- Job: the running surface for one side of a heavy trolley inside a bridge girder.
- Datum: the girder's vertical web. The track stands out from it, between end plates 7,920 mm apart.
- Wheels: 250 mm in diameter, hardened, with treads from 10 to 170 mm off the web and 2 mm edge chamfers. An upper track catches them when they lift.
- Side guidance: rollers run along the track's free edge. Their nearest faces pass 112 mm from the web, and 2 mm of play is wanted.
- Support: a 20 mm ledge lies underneath, from the web to 90 mm out.
- Load: up to 520 kN on one wheel, anywhere along the length.
- Surroundings: scale and dust, no lubrication.
- Need: 12 a year.

The guide rollers settle the width: 112 mm less 2 mm of play leaves 110 mm. The wheel then bears on 98 mm of track. At 520 kN, that line contact under a 125 mm radius reaches about 1,250 MPa, which would roll out structural steel. I use 450 HB wear plate, which arrives hard and needs no heat treatment after cutting.

The load's middle lies about 61 mm from the web, so the root bends under 32 kNm. Forty millimetres of track on the 20 mm ledge wouldn't bend as 60 mm, because a seam along the ledge's edge doesn't stop the two from sliding on each other. Counted loose, they would share the bending 8 to 1, as the cubes of their thicknesses. If 300 mm of length shares the load, the track's 28 kNm would make about 352 MPa. The wear plate would bear that, but the web is structural steel that yields near 350 MPa, and would have nothing in hand.

The weld would be too weak as well. Beside a square edge the treads leave room for a 10 mm fillet on top, with a throat of 7 mm, and the bending alone would pull it with about 336 MPa. So the track is one bar 60 mm thick, with its web edge bevelled 15 mm deep above and below. It takes the ledge's place, and I ask the girder's designer to leave the 20 mm ledge out.

The bevels are only 10 mm wide, so that the treads miss the upper weld even when the trolley has used up its 2 mm of side play. Whatever weld spills onto the running surface is ground off. With the middle 30 mm unwelded, the root sees about 201 MPa. In grooves this narrow the fusion may stop 3 mm short of the bottom, which makes it about 225 MPa.

Apart from the bevels the piece is a plain bar, 7,914 × 110 × 60 mm, cut from plate. It has no holes or steps, so with room at its ends it can be shifted on gauges until height and side play are right, and then welded. Wear plate this thick is preheated first, or the weld may crack. A bar exactly as long as the space between the end plates would jam. This one is cut 6 mm shorter than that space measures once the end plates are welded, which is nominally 7,914 mm.

The model, in CadQuery:

```python
"""Lower track. Welded last, on gauge blocks from the upper track and a gauge bar from its partner on the other side, so that the play holds all along.
y counts from the bridge's middle: the web's face is at 1040, the free edge at 930. The underside is z = 0."""

import cadquery as cq

BRIDGE_L = 8000
END_T = 40
SPAN = BRIDGE_L - 2 * END_T
WEB_IN = 1040
TRACK_Y = 930
TRACK_T = 60
BEVEL_W, BEVEL_T = 10, 15  # for the welds to the web; any wider, and the treads would run on the upper one
END_ROOM = 6  # both ends together; the bar is cut to the space measured between the welded end plates
TRACK_L = SPAN - END_ROOM

# Drawn in end view, and extruded along x; the bevels are alike, so that the bar fits either way up
web_edge = [(WEB_IN - BEVEL_W, 0), (WEB_IN, BEVEL_T), (WEB_IN, TRACK_T - BEVEL_T), (WEB_IN - BEVEL_W, TRACK_T)]
result = (
    cq.Workplane("YZ")
    .workplane(offset=-TRACK_L / 2)
    .polyline([(TRACK_Y, 0), *web_edge, (TRACK_Y, TRACK_T)])
    .close()
    .extrude(TRACK_L)
)
```
